- Needed: 60,000 a year, to carry a model airplane's retract unit on two wooden rails in the wing.
- Datum: the leg's pivot axis, 8.8 mm behind the plate's outer face. X points toward the folded strut's tip, z sideways from the midline.
- Wing: four 3 mm countersunk screws at x −15 and +9, z ±14. Width limit 40 mm.
- Case: seats 6.3 mm in front of the pivot. Four 2 mm countersunk screws, heads 3.8 mm, at x −16.8, z ±5.5 and x +7.4, z ±8.5.
- Leg: a block 11.5 mm wide swings out through the plate, and folds back toward +x with its strut. The plate must stop it 0.7° past square, where its back is 5 mm behind the pivot. A mould seam 0.1 mm high runs down the middle of that back.
- Load on the stop: 1.2 N·m about the pivot.
- Outdoors, damp.

All holes and the leg's opening run straight through, so an open-and-shut mould makes the plate without slides. PA6-GF30 doesn't corrode, and takes the load on the stop: 1.2 N·m / 6.3 mm = 190 N.

- The plate is 33 × 37 × 2.5 mm. The wing screws' countersinks are 1.4 mm deep, which leaves 1.1 mm of straight hole under them.
- The notch is 12.5 mm wide, 0.5 mm clear of the block on each side. It is open toward +x so that the strut can fold.
- The notch's closed end, 5 mm behind the pivot, is the stop. A nick 5.2 mm wide and 0.3 mm deep clears the block's seam, so the block bears on both sides of it.
- At 35 mm wide and with a 0.25 mm round on the edge, only about 0.1 mm of plate would be left outside the wing screws' countersinks at the face. The rim thickens below that, but its edge would chip easily under a screw head. So the plate is 37 mm wide, within the 40 mm limit, which leaves 1.1 mm at the sides. Toward the open end there is 0.6 mm.
- With the closed end 19 mm from the pivot and the round on the notch too, the case screws' countersinks would leave even less at the face: 0.01 mm at that end and 0.06 mm beside the notch. So the closed end lies 20 mm from the pivot, which leaves 1 mm, and the notch has no round, which leaves 0.3 mm. That is still thin at the face, but the rim grows to 1.1 mm at the countersink's foot, 0.8 mm down.

CAD program (build123d, mm):

```python
"""Mounting plate. X runs toward the folded strut's tip, Y from its outer face toward the case, Z from the midline; the pivot axis, the brief's datum, is at x 19, y 8.8."""

from build123d import *

DRAFT = 1
PLATE_X, PLATE_L, PLATE_W, PLATE_T, PLATE_R, PLATE_EDGE = -1, 33, 37, 2.5, 2.5, 0.25  # PLATE_X is the closed end; it and the width leave a rim of 1 outside the countersinks
MOUNT_X, MOUNT_PITCH, MOUNT_D, MOUNT_SINK = 16, (24, 28), 3.4, 6.2  # 3 mm countersunk screws into the wing's rails
NOTCH_X, NOTCH_W, NOTCH_R, MOUTH = 14, 12.5, 0.2, 0.6  # MOUTH is the chamfer on the notch's open corners
NICK_W, NICK_DEPTH = 5.2, 0.3  # in the notch's end, for the trunnion's seam
PLATE_SCREW_HEAD = 3.8
END_SCREW, SIDE_SCREW = (2.2, 5.5), (26.4, 8.5)  # x and z of the plate screws, one of each in either half
PLATE_SCREWS = [(x, side * z) for x, z in (END_SCREW, SIDE_SCREW) for side in (1, -1)]
PLATE_SCREW_HOLE = 2.2

with BuildPart() as plate:
    with BuildSketch(Plane.XZ.offset(-PLATE_T)):
        with Locations((PLATE_X, 0)):
            RectangleRounded(PLATE_L, PLATE_W, PLATE_R, align=(Align.MIN, Align.CENTER))
    extrude(amount=PLATE_T, taper=DRAFT)
    fillet(plate.faces().sort_by(Axis.Y)[0].edges(), PLATE_EDGE)
    # The notch is cut after the edge is rounded, so that it takes no round beside the case screws
    end, side = PLATE_X + PLATE_L, NOTCH_W / 2
    with BuildSketch(Plane.XZ.offset(-PLATE_T)) as notch:
        Polygon((NOTCH_X, -side), (end - MOUTH, -side), (end + 1, -side - MOUTH - 1), (end + 1, side + MOUTH + 1), (end - MOUTH, side), (NOTCH_X, side), align=None)
        fillet([v for v in notch.vertices() if abs(v.X - NOTCH_X) < 0.01], NOTCH_R)
        with Locations((NOTCH_X, 0)):
            Trapezoid(NICK_W, NICK_DEPTH, 30, rotation=90, align=(Align.CENTER, Align.MIN))
    extrude(amount=PLATE_T + 1, taper=-DRAFT, mode=Mode.SUBTRACT)
    with Locations(Plane.XZ):
        with Locations((MOUNT_X, 0)):
            with GridLocations(*MOUNT_PITCH, 2, 2):
                CounterSinkHole(MOUNT_D / 2, MOUNT_SINK / 2, counter_sink_angle=90)
        with Locations(*PLATE_SCREWS):
            CounterSinkHole(PLATE_SCREW_HOLE / 2, PLATE_SCREW_HEAD / 2, counter_sink_angle=90)

result = plate.part
```
